Grippers bolt to the end of a 3 kg robot arm through this part. Its front is an ISO 9409-1-50-4-M6 face, 32 mm from the 80 mm tool body behind it, whose face is zero. That body has a 63.92 mm spigot 3.5 mm high with an O-ring, eight M3 threads 6 mm deep on a 71 mm circle, starting at 22.5°, and a 4 mm dowel 5 mm proud on the same circle at 180°. A 61 mm circuit board fills the middle up to 5.1 mm; its screw heads reach 6.5 mm, and its plugs, which stand to the side of the buttons and connector, 9.2 mm. Two push buttons with M12 × 1 shanks, at 0° and 270°, and a connector with an M16 × 1.5 shank, at 90°, face sideways; each reaches 14 mm behind its seat, the last 7 mm only 10 mm thick, and their leads need slack. The wrist can apply 36 Nm. Users handle it daily, in dust and splashes. Output is 1,500 a year.

It has to be solid at the front for the gripper's bolts and hollow behind for buttons and wires. I turn it from 6061, hollow it on the mill, then drill, tumble and anodise it for handling.

The standard fixes the front: a 63 mm register, a 31.5 mm recess, and four M6 threads and a 6 mm dowel hole on a 50 mm circle. The front is 12 mm thick at the threads, since they are drilled 9.6 mm deep.

The back is a ring-shaped channel round the recess's 2 mm wall. Buttons and connector reach into it, and their leads make a spare turn there, so they can be plugged in with the flange held aside.

Eight long M3 screws run from the front shoulder through the rim, heads sunk 6 mm. At 1.3 Nm they hold about 92 Nm by friction, against 36. The connector's 19 mm seat fits between two of them.

The model, in build123d:

```python
"""Tool flange. z runs toward the gripper; the tool body's face, zero in the brief, is at z = 15 here, and the front at z = 47."""

from math import hypot
from types import SimpleNamespace as Sizes
from build123d import *

TOOL_REACH = 100
LEAD = 0.5  # lead-in chamfer
EDGE = 0.3  # broken edge
SLIP = 0.03  # clearance of a pilot, off its diameter
PITCH = {2.5: 0.45, 3: 0.5, 4: 0.7, 5: 0.8, 6: 1, 11: 0.5, 12: 1, 14: 0.5, 16: 1.5}
CLEAR = {2.5: 2.9, 3: 3.4, 4: 4.5, 5: 5.5, 6: 6.6}
COUNTERBORE = {2.5: 5, 3: 6, 4: 8}
DOWEL_D = 4
DOWEL_DEPTH = 5
DOWEL_SLIP = 4.02
LARGE = Sizes(
    name="Large", r=45, length=110, port_z=61, port_x=54,
    wall=4, seat_wall=4.5, arm_wall=3, elbow_collar=13, flange_channel=(),
    pilot_d=56, ring_r=34, ring_screw=(4, 12), ring_depth=10.5, ring_t=13, face_seal=75, arm_seal=75,  # screw ring of the output
    gear=20, cup_d=50, cup_length=29, teeth_w=7.5, rated=52, peak=107,  # gear set
    spline_d=61, spline_t=4, case_d=62, race_d=54, race_t=8, scallops=(),  # its rings
    boss_t=3, boss_r=12.5, boss_screw=(5, 25), boss_pin=(3, 8), boss_pin_r=14.5, race_pin_r=21,  # flexspline boss
    web_screw=("Web screw", 35), carrier_screw=("Carrier screw", 40), carrier_angles=(15, 75, 105, 165, 195, 255, 285, 345), pin_angle=180,
    stator_d=60, rotor_d=38, rotor_bore=24, stack=17, motor="0.9 Nm, 6 A", bearing="6804", rear_gap=1.5,
    spring_t=0.6, spring_w=3,  # wave washer behind the rear bearing
    brake_d=54, brake="1.2 Nm", brake_screw=(2.5, 16), tube_bearing="6702",
    arm_screws=(27, 18),  # from the middle of the side face, along the joint and across it
    grams=dict(outer=135, inner=170, case=75, spline=115, cup=35, cam=95, core=165, winding=110, rotor=90, brake=190, disc=15, spring=1.3))
SMALL = Sizes(
    name="Small", r=40, length=98, port_z=53, port_x=49,
    wall=3, seat_wall=3, arm_wall=2.5, elbow_collar=9, flange_channel=(40, 71),
    pilot_d=46, ring_r=29, ring_screw=(3, 10), ring_depth=7.5, ring_t=9.5, face_seal=65, arm_seal=72,
    gear=14, cup_d=36, cup_length=23.5, teeth_w=6, rated=10, peak=36,
    spline_d=48, spline_t=3, case_d=46, race_d=36, race_t=3.5, scallops=(22.5, 67.5, 112.5, 202.5, 247.5, 292.5, 337.5),
    boss_t=2.5, boss_r=9.25, boss_screw=(3, 20), boss_pin=(2, 6), boss_pin_r=10.5, race_pin_r=14.5,
    web_screw=("Short web screw", 25), carrier_screw=("Short carrier screw", 35), carrier_angles=(0, 90, 180, 270), pin_angle=157.5,
    stator_d=50, rotor_d=29, rotor_bore=19, stack=8, motor="0.25 Nm, 2 A", bearing="6803", rear_gap=4,
    spring_t=0.4, spring_w=2,
    brake_d=40, brake="0.3 Nm", brake_screw=(2.5, 12), tube_bearing="6701",
    arm_screws=(25, 14),
    grams=dict(outer=70, inner=75, case=40, spline=72, cup=18, cam=40, core=55, winding=65, rotor=30, brake=88, disc=15, spring=0.5))
BEARINGS = {"6804": (20, 23.8, 32, 7), "6803": (17, 19.9, 26, 5), "6702": (15, 17.2, 21, 4), "6701": (12, 14.2, 18, 4)}  # bore, inner ring, outside, width
LIP = 6.7
LIP_T = 7.5
WEB_T = 5
RACE_TOP = 16
SPLINE_PROUD = 1.5
LIP_SEAL_T = 3  # grease seal in the wave generator's nose
PLATE_T = 4.5
PLATE_SPIGOT = 2
PLATE_SHOULDER = 1.5
END_TURN = 3.5
COIL_GAP = 0.5
SPRING_GAP = 1.2
HUB_FLOOR = 1.4
HUB_WALL = 2
CAM_SEAT = 8
TAIL = 10
FLAT = 0.5
BRAKE_T = 14.5
RING_SEAT = 0.5
TRACK_TOP = 4.5
POST_H = 6
for s in (LARGE, SMALL):
    s.room_r, s.seat_r, s.mouth_r = s.r - s.wall, s.r - s.seat_wall, s.r - LIP
    s.seal_r, s.plate_r, s.floor_r = s.seat_r + LEAD, s.mouth_r - 0.4, s.mouth_r - 0.1
    s.web_screw_r = s.r - 10
    s.gear_r, s.gear_top = s.web_screw_r + 3.5, RACE_TOP + s.cup_length
    s.web_top = s.gear_top - SPLINE_PROUD
    s.web_z = s.web_top - WEB_T
    s.case_top = s.web_z - s.spline_t
    s.room_z, s.room_top = s.web_top + 5, s.length - LIP_T - (LIP - s.wall)
    s.journal_d, s.shoulder_d, s.bearing_d, s.bearing_w = BEARINGS[s.bearing]
    s.tube_d, _, s.tube_bearing_d, s.tube_bearing_w = BEARINGS[s.tube_bearing]
    s.front_z = s.gear_top + PLATE_SHOULDER
    s.shaft_z = s.front_z - CAM_SEAT
    s.grease_z = s.shaft_z - 1 - LIP_SEAL_T
    s.carrier_z = s.web_top + PLATE_T
    s.stack_z = s.carrier_z + PLATE_SPIGOT + COIL_GAP + END_TURN
    s.stack_top = s.stack_z + s.stack
    s.rear_z, s.coil_room = s.stack_top + s.rear_gap, s.stack_top + END_TURN + COIL_GAP
    s.brake_z = s.rear_z + s.bearing_w
    s.hub_d, s.hub_top = s.bearing_d + 2 * HUB_WALL, s.brake_z + SPRING_GAP + HUB_FLOOR
    s.brake_top = s.brake_z + BRAKE_T
    s.shaft_top, s.shaft_bore, s.tail_d = s.brake_z + TAIL, s.tube_d + 1, s.journal_d - 1
    s.flats, s.tube_end_d = s.tail_d - 2 * FLAT, s.tube_d - 1
    s.tube_bearing_z, s.tube_top = s.brake_top + RING_SEAT - EDGE - s.tube_bearing_w, s.brake_top + TRACK_TOP + EDGE
    s.board_z = s.brake_top + POST_H
TOOL_LENGTH = TOOL_REACH - SMALL.port_z
TOOL_SEAM, TOOL_SHOULDER, TOOL_SCREW_R, TOOL_SCREW, TOOL_SCREW_SINK = 15, 41, 35.5, (3, 25), 6
REGISTER_D, RECESS_D, RECESS_DEPTH, FACE_R, FACE_THREAD, FACE_DEPTH, FACE_PIN = 63, 31.5, 20, 25, 6, 8, 6  # ISO 9409-1-50-4-M6
FACE_ANGLES = (45, 135, 225, 315)
SIDE_Z, SIDE_SPOT, SIDE_FACE, SIDE_THREAD, BUTTON_ANGLES, IO_ANGLE = 27, 15, 37, 12, (0, 270), 90
SIDE_TAPPED = 9
TOOL_BORE = 64
TOOL_FLOOR = 35
TOOL_BOSS_WALL = 2
IO_Z = 28.5
IO_SPOT = 19
IO_THREAD = 16
RING_ANGLES = tuple(22.5 + 45 * k for k in range(8))
FROM_TOP = (Align.CENTER, Align.CENTER, Align.MAX)
FLIP = Rot(180, 0, 0)


def circle_of(r, angles, z=0):
    """Places on a bolt circle, each turned to face outward."""
    return [Rot(0, 0, a) * Pos(r, 0, z) for a in angles]


def chamfered(corners):
    """An outline from its corners (r, z); a third number chamfers that corner."""
    points = []
    for k, (r, z, *size) in enumerate(corners):
        if not size:
            points.append((r, z))
            continue
        for other in (corners[k - 1], corners[(k + 1) % len(corners)]):
            share = size[0] / hypot(other[0] - r, other[1] - z)
            points.append((r + (other[0] - r) * share, z + (other[1] - z) * share))
    return points


def half_section(corners):
    """The sketch that is revolved about z."""
    with BuildSketch(Plane.XZ) as section:
        with BuildLine():
            Polyline(*chamfered(corners), close=True)
        make_face()
    return section.sketch


def ring_section(bore, outside, z0, z1, *edge):
    return half_section([(bore / 2, z0, *edge), (outside / 2, z0, *edge), (outside / 2, z1, *edge), (bore / 2, z1, *edge)])


def holes(places, d, depth):
    """Plain holes, down from each place."""
    with Locations(*places):
        Cylinder(d / 2, depth, align=FROM_TOP, mode=Mode.SUBTRACT)


def drilled_depth(d, thread_depth):
    return thread_depth + 1.6 * PITCH[d]


def tapped_holes(places, d, depth):
    holes(places, d, depth)
    holes(places, d - PITCH[d], drilled_depth(d, depth))


def dowel_holes(places, d=DOWEL_D, depth=DOWEL_DEPTH):
    """Blind reamed holes with a lead-in."""
    holes(places, d, depth)
    holes(places, round(d) - 0.2, depth + 0.6)
    with Locations(*places):
        Cone(d / 2, d / 2 + EDGE, EDGE, align=FROM_TOP, mode=Mode.SUBTRACT)


TOOL_PIN = Pos(-TOOL_SCREW_R, 0, TOOL_SEAM)
RECESS_Z = TOOL_LENGTH - RECESS_DEPTH


def tool_flange_section():
    register, roof = (REGISTER_D - SLIP) / 2, RECESS_Z - TOOL_BOSS_WALL
    return [(0, roof), (TOOL_BORE / 2, roof), (TOOL_BORE / 2, TOOL_SEAM, LEAD), (SMALL.r, TOOL_SEAM, EDGE), (SMALL.r, TOOL_SHOULDER, LEAD), (register, TOOL_SHOULDER),
            (register, TOOL_LENGTH, LEAD), (RECESS_D / 2, TOOL_LENGTH, LEAD), (RECESS_D / 2, RECESS_Z), (0, RECESS_Z)]


def side_place(angle):
    """The seat of a button or of the tool connector; z points outward."""
    return Rot(0, 0, angle) * Pos(SIDE_FACE, 0, IO_Z if angle == IO_ANGLE else SIDE_Z) * Rot(0, 90, 0)


SIDE_HOLES = (*[(a, SIDE_THREAD, SIDE_SPOT) for a in BUTTON_ANGLES], (IO_ANGLE, IO_THREAD, IO_SPOT))

with BuildPart() as flange:
    revolve(half_section(tool_flange_section()), Axis.Z)
    # channel for the buttons and the connector
    revolve(ring_section(RECESS_D + 2 * TOOL_BOSS_WALL, TOOL_BORE - 1, TOOL_SEAM, TOOL_FLOOR), Axis.Z, mode=Mode.SUBTRACT)
    tapped_holes(circle_of(FACE_R, FACE_ANGLES, TOOL_LENGTH), FACE_THREAD, FACE_DEPTH)
    dowel_holes([Pos(FACE_R, 0, TOOL_LENGTH)], FACE_PIN, FACE_DEPTH)
    screws = circle_of(TOOL_SCREW_R, RING_ANGLES, TOOL_SHOULDER)
    holes(screws, CLEAR[TOOL_SCREW[0]], TOOL_SHOULDER)
    holes(screws, COUNTERBORE[TOOL_SCREW[0]], TOOL_SCREW_SINK)
    dowel_holes([TOOL_PIN * FLIP], DOWEL_SLIP, DOWEL_DEPTH + LEAD)
    for angle, thread, spot in SIDE_HOLES:
        tapped_holes([side_place(angle)], thread, SIDE_TAPPED)
        holes([side_place(angle) * FLIP], spot, 5)

result = flange.part
```
